The drive pinion of a pool robot is acetal and is moulded round an insert, which is the part wanted here. The insert passes the motor's torque from a steel shaft into the plastic.

Requirements:
- Shaft: 7.98 mm diameter with one flat, 6.99 mm from the flat to the opposite side; the flat is 14 mm long. The shaft slides in by hand, and a screw in its end holds the pinion.
- Torque: 2.33 N m when a track jams, in both directions.
- The acetal round the insert is a neck 19.5 mm across at its thinner end, running in a bush. It needs at least 2.5 mm of wall everywhere.
- Chlorinated water gets in.
- 40,000 a year.

On the flat alone, the jam torque presses with a peak of 3 x 2,330 / (14 x 2.63²) = 72 MPa at the edge. That is too much for acetal but easy for steel, which is why the insert exists.

Outside, it is a hexagon of 12 mm across flats over the full 14 mm. Six long faces share the torque, and the peak in the plastic falls to about 8 MPa. The six long edges have a radius of 0.5 mm, because the acetal shrinks tight onto the steel and can split from sharp corners where it is thinnest. Sharp corners would leave the faces a little wider, but would lower the peak only to about 7 MPa. The rounded corners measure 13.7 mm across, which leaves 2.9 mm of acetal at the neck's thinner end.

The bore is 8.06 mm with its flat at 7.06 mm, so the shaft slides in with 0.07 to 0.08 mm of play. The steel is about 2 mm thick at its thinnest.

The section is the same from end to end, so the part can be pressed along its bore round a flatted rod and sintered, with no cutting. Stainless powder suits the chlorinated water.

CAD program (build123d, mm):

```python
"""Pinion hub."""

from functools import cache
from build123d import *

ADD, CUT = Mode.ADD, Mode.SUBTRACT
FLAT_L = 14
HUB_FLAT = (8.06, 7.06)
HEX_AF = 12
HEX_R = 0.5  # keeps the acetal from splitting at the corners


def flat_shaft(z, h, d=8, flat=7, draft=0, mode=ADD):
    """A round with one flat, as on the motor shafts."""
    with BuildSketch(Plane.XY.offset(z), mode=Mode.PRIVATE) as plan:
        Circle(d / 2)
        with Locations((flat, 0)):
            Rectangle(d, d, mode=CUT)
    extrude(plan.sketch, amount=h, taper=draft, mode=mode)


@cache
def make_pinion_hub():  # steel takes the torque from the shaft's flat, and spreads it over the pinion's hexagon
    with BuildPart() as hub:
        hexagon(HEX_AF, 0, FLAT_L, 0)
        fillet(hub.edges().filter_by(Axis.Z), HEX_R)
        flat_shaft(0, FLAT_L, *HUB_FLAT, mode=CUT)
    return hub.part


def hexagon(af, z, h, draft, mode=ADD):
    with BuildSketch(Plane.XY.offset(z), mode=Mode.PRIVATE) as plan:
        RegularPolygon(af / 2, 6, major_radius=False)
    extrude(plan.sketch, amount=h, taper=draft, mode=mode)


result = make_pinion_hub()
```
